- Job: fill the opening in the nose of a toy quadcopter, carry its two headlamps, and look like an air intake. No air need pass.
- Datum: x aft, y from the centreline, z up.
- Opening, cut in both body shells, which meet at z 39.8: bottom z 38.4 out to y ±21, widest ±22.8 at z 39.8, then ±21.8 at z 43.7 and ±14 at the top, z 45.5.
- The nose curves back from x -63.3 on the centreline to about -55 at y ±23.9. The shells' walls are 1.1 mm thick.
- Ribs inside both shells stand at y ±6, with their front edges at x -60.7.
- Lamps: 3 mm, pointing forward at y ±19, z 41.3, pushed in from behind. Their 3.8 mm flanges end at x -54.2, where a rib of the body backs them.
- Dry use; 300,000 a year.

No screws are needed if the shells trap the piece. A tongue 18 mm wide reaches above and below the opening, behind the shells' walls, and the ribs close in behind it. The visible face follows the nose's curve, 0.1 mm inside the opening all round.

It is injection moulded in ABS. The face is 1.6 mm thick. Beyond y ±20.5 it is filled out to a flat back at x -55.2: 2.2 mm thick where that begins, thinning to 0.7 mm at the tips. The honeycomb is only 0.5 mm deep: it reads as an intake, keeps dust out and draws straight forward from the mould.

Each lamp sits in a sleeve about 5 mm across, with a 2.96 mm bore that grips its 3 mm body. The sleeve ends 1 mm ahead of the lamp's back, for the flange to seat on it. The face's flat ends are flush with the sleeve, because the flange reaches over them, out to y ±20.9: if they stood only 0.1 mm farther back, they would catch its outer edge first and the lamp would sit 0.1 mm too far back. A shallow pocket in the face frames each lamp.

The model, in build123d:

```python
"""Grille."""

import math
from build123d import *

WALL = 1.1
THIN = 0.9
SLOPE = math.tan(math.radians(0.75))  # draft
ROOT_LOW, ROOT_TOP, COLLAR_TOP = 4.4, 11.2, 13.2
PAIRS = {  # the quadcopter's folding arms; only their heights z count here, for the seam between the shells
    "front": dict(end=-1, x=-21.8, y=21.2, z=28.3, length=73.5, open=62.0, fold=116.0, detent=270, lobe=6.6, lobe_z=(ROOT_LOW + THIN, 7.9), sink=0.5, flank=53, leaf=(1.5, 9.0), root=19.4, bend=4.5),
    "rear": dict(end=1, x=36.3, y=21.6, z=3.0, length=77.0, open=59.5, fold=118.5, detent=345, lobe=4.9, lobe_z=(ROOT_TOP - 0.1, COLLAR_TOP), sink=0.3, flank=45, leaf=(1.2, 7.0), root=20.2, bend=5.5),
}
PRESS = 0.04
FRONT, REAR = PAIRS["front"], PAIRS["rear"]
SEAM_HIGH, SEAM_LOW = (p["z"] + ROOT_TOP + 0.3 for p in (FRONT, REAR))
NOSE = [(-63.3, 0, 100), (-62.9, 10, 30), (-61.5, 17.2, 5), (-55, 23.9, 6), (-50.3, 25.7, 10), (-25, 27.6, 40), (-12.7, 28.1, 3), (-4.7, 19.9, 1)]
GRILLE_WINDOW = [(21, 38.4), (22.8, SEAM_HIGH), (21.8, 43.7), (14, 45.5)]
TONGUE = (37.3, 46.0)
LAMP_AT = (-54.2, 19.0, 41.3)
LAMP_POCKET = [(15.6, 39.0), (20.7, 39.0), (22, 40), (21.2, 43.2), (18.2, 44.1)]
HONEYCOMB, CELL_PITCH = [(14.8, 39.0), (17.4, 44.2), (14, 44.9)], (2.7, 1.7)
SIDES = (-1, 1)
CUT = Mode.SUBTRACT


def both(half):
    """A whole outline from its right half."""
    return [*half, *((p[0], -p[1], *p[2:]) for p in half[::-1] if p[1])]


def rect(x0, x1, y0, y1, r=0):
    return [(x0, y0, r), (x1, y0, r), (x1, y1, r), (x0, y1, r)]


def outline(points, z=0.0, inset=0.0):
    """A closed wire through corners (x, y, radius), moved in by inset."""
    p = [Vector(q[0], q[1], z) for q in points]
    hand = math.copysign(1, sum(p[k - 1].cross(p[k]).Z for k in range(len(p))))
    ends = []
    for k, q in enumerate(points):
        a, b = (p[k] - p[k - 1]).normalized(), (p[(k + 1) % len(p)] - p[k]).normalized()
        turn = math.atan2(a.cross(b).Z, a.dot(b))
        left = Vector(-a.Y - b.Y, a.X + b.X).normalized()
        corner = p[k] + left * (hand * inset / math.cos(turn / 2))
        if len(q) > 2 and q[2]:
            r = max(q[2] - inset * hand * math.copysign(1, turn), 0.2)
            run = r * abs(math.tan(turn / 2))
            ends.append((corner - a * run, corner + left * math.copysign(r / math.cos(turn / 2) - r, turn), corner + b * run))
        else:
            ends.append((corner,))
    edges = []
    for last, this in zip(ends[-1:] + ends, ends):
        edges.append(Edge.make_line(last[-1], this[0]))
        if len(this) == 3:
            edges.append(Edge.make_three_point_arc(*this))
    return Wire(edges)


def plate(points, z0, z1, inset=0.0):
    return Solid.extrude(Face(outline(points, z0, inset)), (0, 0, z1 - z0))


def along(points, x0, x1, inset=0.0):
    """An outline in y and z, drawn along x."""
    return Solid.extrude(Plane.YZ * Face(outline(points, x0, inset)), (x1 - x0, 0, 0))


def section(half):
    """A whole outline in y and z from its right half."""
    return [*half, *((-p[0], *p[1:]) for p in half[::-1])]


def rod(x, y, z0, z1, d):
    return Solid.make_cylinder(d / 2, abs(z1 - z0), Plane((x, y, min(z0, z1))))


def taper(x, y, z0, z1, d, d1=None):
    """A boss or cored hole, d across at z0, narrowing by the draft or to d1."""
    d1 = d - 2 * SLOPE * abs(z1 - z0) if d1 is None else d1
    return Solid.make_cone(d / 2, d1 / 2, abs(z1 - z0), Plane((x, y, z0), x_dir=(1, 0, 0), z_dir=(0, 0, z1 - z0)))


def grille_window(inset=0.0):
    return along(section(GRILLE_WINDOW), -70, -53, inset)


def nose_band(front, back):
    """The nose's wall between two depths."""
    return (plate(both(NOSE), 30, 50, front) - plate(both(NOSE), 29, 51, back)) & plate(rect(-70, -52, -30, 30), 29, 51)


x, y, z = LAMP_AT
(step, pitch), middle = CELL_PITCH, sum(p[1] for p in HONEYCOMB[::2]) / 2
cells = [(step * k, middle + pitch * (row + k % 2 / 2)) for k in range(-6, 7) for row in range(-2, 2) if (k % 2 or row > -2) and (abs(k) < 6 or row > -1)]
hexagon = lambda cy, cz: [(cy + a, cz + b) for a, b in section([(0.85, -0.62), (1.35, 0), (0.85, 0.62)])]
with BuildPart() as grille:
    add((nose_band(0, 1.6) + (nose_band(0, 4) - plate(rect(-70, -50, -20.5, 20.5), 29, 51))) & grille_window(0.1) & plate(rect(-70, x - 1, -30, 30), 29, 51))  # the flat ends are flush with the lamps' sleeves
    add(nose_band(WALL + 0.15, WALL + 1.25) & along(rect(-9, 9, *TONGUE), -70, -55) - along(rect(-10, 10, 39, 44.9), -70, -55))
    add([(Pos(x - 1, s * y, z) * Rot(0, -90, 0) * taper(0, 0, 0, 8, 5.0, 5.2)) & plate(both(NOSE), 30, 50, 0.7) & grille_window(0.2) for s in SIDES])
    add([Pos(x, s * y, z) * Rot(0, -90, 0) * rod(0, 0, 0, 10, 3 - PRESS) for s in SIDES], mode=CUT)
    floor = plate(both(NOSE), 30, 50, 0.5)
    field = along(section(HONEYCOMB), -66, -58) - floor
    add([along(hexagon(*c), -67, -57) & field for c in cells], mode=CUT)
    add([along([(s * a, b) for a, b in LAMP_POCKET], -66, -54) - floor for s in SIDES], mode=CUT)

result = grille.part
```
